At the top of a 6 kW laser head, one part joins the fibre's connector to the beam tube and ties both to the head's mounting plate.

Datum: the beam axis and the connector's seating face.
- Connector: 37.96 mm spigot, 3 mm long; four M4 screws on a 48 mm circle, at 45°.
- The beam starts 5 mm above the face and widens by 0.16 mm per mm.
- Beam tube: 70 mm square, 36 mm bore, begins 64 mm below the face. It has M5 threads on a 58 mm square and two 4 mm dowels, 28 mm either side of the axis on a line square to the mounting plate.
- Mounting plate: 35 mm from the axis, and screwed to the beam tube's side too; two M6 screws 40 mm apart, 21 mm below the face, reaching 14.5 mm in.
- Opposite the plate, an M4 hose clip, 30 mm down and 6 mm to the right as one faces it.
- Dust must stay out. 60 a year.

Bar of 75 mm square is milled to the beam tube's 70 mm outline. Bar of 70 mm would save that, but as extruded it is true only to some tenths. The mounting plate is screwed to block and tube alike, and a step between their flats would pull the connector off the beam axis. So the plate's side is milled to 35 ±0.02 mm from the bore's axis, like the tube's. The ends are faced; the rest is bored and drilled, apart from one short milled slot. 6061 is light on the arm and cuts quickly.

The 36 mm bore continues the tube's. At the lower end the beam is (64 + 5) x 0.16 = 11 mm wide, far from the wall. A 38 mm seat, 4 mm deep, centres the connector on the beam.

Four 5.5 mm holes run the full length, so long M5 screws clamp the block to the tube from above. Their heads are sunk 6 mm, clear of the connector. The counterbores leave only 1.25 mm of wall at the sides, which carries no load.

Below, one dowel enters a reamed hole and the other a slot that points at it. The joint is located without being forced. The M6 threads are 16 mm deep.

CAD program (build123d, mm):

```python
"""Fibre block. The beam axis stands at x = 261, y = 0, and the connector's seating face is z = -194, facing up. The mounting plate is on the -x side; the barrel is the beam tube."""

import math
from collections import namedtuple
from build123d import *

FIT = 0.04  # play of a spigot in its H7 seat, taken off the spigot
LEAD = 0.6  # lead-in chamfer
SLOT_ROOM = 1  # a dowel's slot is so much longer than wide
PITCH = {3: 0.5, 4: 0.7, 5: 0.8, 6: 1, 8: 1.25, 10: 1.5, 12: 1.75, 16: 2, 20: 2.5}
CLEARANCE = {3: 3.4, 4: 4.5, 5: 5.5, 6: 6.6, 8: 9, 10: 11, 12: 13.5, 16: 17.5}
CAP_HEAD = {3: (5.5, 2.5), 4: (7, 3), 5: (8.5, 4), 6: (10, 5), 8: (13, 6), 10: (16, 8), 12: (18, 10), 16: (24, 14)}  # ISO 4762: head, key
CUT = Mode.SUBTRACT


def top(z, x=0, y=0):
    return Plane((x, y, z), (1, 0, 0), (0, 0, 1))


def under(z, x=0, y=0):
    return Plane((x, y, z), (1, 0, 0), (0, 0, -1))


def front(x, y=0, z=0):
    return Plane((x, y, z), (0, 1, 0), (1, 0, 0))


def back(x, y=0, z=0):
    return Plane((x, y, z), (0, -1, 0), (-1, 0, 0))


def polar(r, angle):
    return r * math.cos(math.radians(angle)), r * math.sin(math.radians(angle))


def ring(circle, count, start=0):
    return [polar(circle / 2, start + 360 * k / count) for k in range(count)]


def corners(wide, high, x=0, y=0):
    return [(x + i * wide / 2, y + j * high / 2) for i, j in ((-1, -1), (1, -1), (1, 1), (-1, 1))]


CENTRE = [(0, 0)]
Holes = namedtuple("Holes", "kind face spots d depth through pitch sink_d sink", defaults=(False, 0, 0, 0))


def tapped(face, spots, m, depth, through=False, pitch=None):
    return Holes("tap", face, spots, m, depth, through, pitch or PITCH[m])


def clear(face, spots, m, depth, sink=0, sink_d=None):
    return Holes("drill", face, spots, CLEARANCE[m], depth, True, 0, sink_d or CAP_HEAD[m][0] + (1 if m < 8 else 2), sink)


def reamed(face, spots, d, depth, through=False):
    return Holes("ream", face, spots, d, depth, through)


Slot = namedtuple("Slot", "face long wide deep")


def slot_and_hole(dowels):
    """For the piece that goes onto two dowels: a reamed hole locates it, and a slot that points at the hole clocks it"""
    first, second = [dowels.face.from_local_coords(spot) for spot in dowels.spots]
    wide = dowels.d + FIT / 2
    return Slot(Plane(first, second - first, dowels.face.z_dir), wide + SLOT_ROOM, wide, dowels.depth), dowels._replace(spots=dowels.spots[1:])


def hole_sizes(holes):
    """The drill, the depth of its full diameter, and the depth of the tap or reamer that follows."""
    if holes.kind == "tap":
        cut = holes.depth + 2 * holes.pitch * holes.through
        return round(holes.d - holes.pitch + 0.01, 1), cut + 2 * holes.pitch, cut
    if holes.kind == "ream":
        return holes.d - 0.2, holes.depth + holes.through + 1, holes.depth + holes.through
    return holes.d, holes.depth + 0.5 * holes.through, 0


def outline(points, r=0):
    """A polygon; a third number at a corner is its own radius."""
    with BuildSketch() as sketch:
        Polygon(*[p[:2] for p in points], align=None)
        for p in points:
            if radius := p[2] if len(p) > 2 else r:
                fillet(sketch.vertices().sort_by_distance((*p[:2], 0))[0], radius)
    face = sketch.sketch.face()
    return face if face.normal_at().Z > 0 else -face


def rect(x0, x1, y0, y1, r=0):
    return outline([(x0, y0), (x1, y0), (x1, y1), (x0, y1)], r)


def discs(d, spots=CENTRE):
    with BuildSketch() as sketch:
        with Locations(*spots):
            Circle(d / 2)
    return sketch.sketch


def slots(length, wide, spots=CENTRE, angle=0):
    with BuildSketch() as sketch:
        with Locations(*spots):
            SlotOverall(length, wide, rotation=angle)
    return sketch.sketch


def pad(sketch, face, length, mode=Mode.ADD, taper=0, both=False):
    return extrude(face * sketch, length, dir=face.z_dir, taper=taper, both=both, mode=mode)


def pocket(sketch, face, depth):
    return extrude(face * sketch, depth, dir=-face.z_dir, mode=CUT)


def spin(section, face=Plane.XY, mode=Mode.ADD):
    return revolve(face.location * (Plane.XZ * outline(section)), Axis(face.origin, face.z_dir), mode=mode)


def drill(*sets):
    for holes in sets:
        d, deep, cut = hole_sizes(holes)
        wide, first = (holes.sink_d, holes.sink) if holes.sink else (holes.d, cut)
        mouth = [(wide / 2, 1), (wide / 2, -first), (d / 2, -first)] if first else [(d / 2, 1)]
        tool = Solid.revolve(Plane.XZ * outline([(0, 1), *mouth, (d / 2, -deep), (0, -deep - 0.3 * d)]), 360, Axis.Z)
        add([holes.face.location * Pos(*spot) * tool for spot in holes.spots], mode=CUT)


def dowel_slot(*places):
    for slot in places:
        pocket(slots(slot.long, slot.wide), slot.face, slot.deep)


def seat(face, d, depth):
    """A bored seat with its lead-in."""
    spin([(0, 1), (d / 2 + LEAD, 1), (d / 2 + LEAD, 0), (d / 2, -LEAD), (d / 2, -depth), (0, -depth)], face, CUT)


BRACKET_END = 226
BLOCK = 70
BEAM_X = BRACKET_END + 35
BEAM_BORE = 36
BARREL_TOP = -194
BARREL_SEAM = -258
BLOCK_TOP = -350
FIBRE_BLOCK_MOUNT, BARREL_MOUNT = [tapped(back(BRACKET_END, 0, z), ring(40, 2), 6, 16) for z in (-215, -275)]
BARREL_TOP_THREADS = tapped(top(BARREL_TOP, BEAM_X), ring(48, 4, 45), 4, 10)
BARREL_SEAM_THREADS, BARREL_FOOT_THREADS = [tapped(face, corners(58, 58), 5, 14) for face in (top(BARREL_SEAM, BEAM_X), under(BLOCK_TOP, BEAM_X))]
HEAD_CLIP_THREAD = tapped(front(BEAM_X + BLOCK / 2, 6, BARREL_TOP - 30), CENTRE, 4, 9)
HEAD_DOWEL, SOCKET_PILOT = (4, 12), (38, 4)  # the dowels' diameter and length; the connector seat's diameter and depth
FIBRE_BLOCK_DOWELS, SEAM_DOWELS, BARREL_DOWELS, BLOCK_DOWELS = [reamed(side(z, BEAM_X), ring(56, 2), HEAD_DOWEL[0], 7) for z in (BARREL_SEAM, BLOCK_TOP) for side in (under, top)]
FIBRE_BLOCK_SLOT, FIBRE_BLOCK_DOWEL = slot_and_hole(FIBRE_BLOCK_DOWELS)


def through(threads, thick, sink=0):
    """The clearance holes, in a piece so thick, for the screws that go into these threads."""
    return clear(threads.face.offset(thick), threads.spots, threads.d, thick, sink)


FIBRE_BLOCK_HOLES = through(BARREL_SEAM_THREADS, BARREL_TOP - BARREL_SEAM, 6)


def barrel_section():
    return rect(-BLOCK / 2, BLOCK / 2, -BLOCK / 2, BLOCK / 2) - discs(BEAM_BORE)


with BuildPart() as block:
    pad(barrel_section(), top(BARREL_SEAM, BEAM_X), BARREL_TOP - BARREL_SEAM)
    seat(top(BARREL_TOP, BEAM_X), *SOCKET_PILOT)
    dowel_slot(FIBRE_BLOCK_SLOT)
    drill(FIBRE_BLOCK_MOUNT, BARREL_TOP_THREADS, FIBRE_BLOCK_HOLES, FIBRE_BLOCK_DOWEL, HEAD_CLIP_THREAD)

result = block.part
```
